A robot's lift carriage stands on two upright cheeks, each 86 mm wide and 10 thick, with their middle planes 126 mm apart. They must be tied along one pair of edges so that they don't rack when the load on top tilts them with 38 N m. Each edge has M4 threads on the cheek's middle plane, at heights of 108, 172, 236 and 300 mm above the floor. A plate between the cheeks sticks out past these edges up to height 98. The carriage rises through an opening 104 × 152 mm with 20 mm corner radii, centred on it, with the 152 across the cheeks. Clean-room air; 300 a year.

The tilt puts 38 / 0.126 = 302 N up one cheek and down the other. That is little force, so stiffness decides. A flat sheet loaded in shear makes the two cheeks work as one channel, where separate tie bars would let them lean like a parallelogram.

I use 2 mm 5052 sheet, cut by laser, with no bends. It is 136 mm wide, flush with the cheeks' outer faces. Its outer corner then passes the opening's rounded corner with 2.3 mm to spare, so the screws must have low heads.

It runs from height 100 to 308, which clears the plate below by 2 mm and leaves 8 mm beyond the end screws. Eight 4.5 mm holes take the M4 screws. The corners are rounded to 3 mm.

The model, in CadQuery:

```python
"""Carriage web. Closes the two cheeks to a channel; x runs across it, and y is the height over the floor."""

import cadquery as cq

CLEARANCE = {2.5: 2.9, 3: 3.4, 4: 4.5, 5: 5.5, 6: 6.6}
POST_Y = 83
RAIL_GROOVE = 1
GUIDE_H = 16
CHEEK_T = 10
CHEEK_Y = POST_Y + RAIL_GROOVE - GUIDE_H - CHEEK_T
CHEEK_MID = CHEEK_Y + CHEEK_T / 2
WEB_T, WEB_MARGIN, WEB_SCREW_ZS = 2, 8, [108 + 64 * k for k in range(4)]

WEB_SCREWS = [(s * CHEEK_MID, z) for s in (-1, 1) for z in WEB_SCREW_ZS]

low, high = WEB_SCREW_ZS[0] - WEB_MARGIN, WEB_SCREW_ZS[-1] + WEB_MARGIN
web = (
    cq.Workplane("XY")
    .center(0, (low + high) / 2)
    .rect(2 * (CHEEK_Y + CHEEK_T), high - low)
    .extrude(WEB_T)
    .edges("|Z")
    .fillet(3)
    .faces(">Z")
    .workplane(origin=(0, 0, WEB_T))
    .pushPoints(WEB_SCREWS)
    .hole(CLEARANCE[4])
)

result = web
```
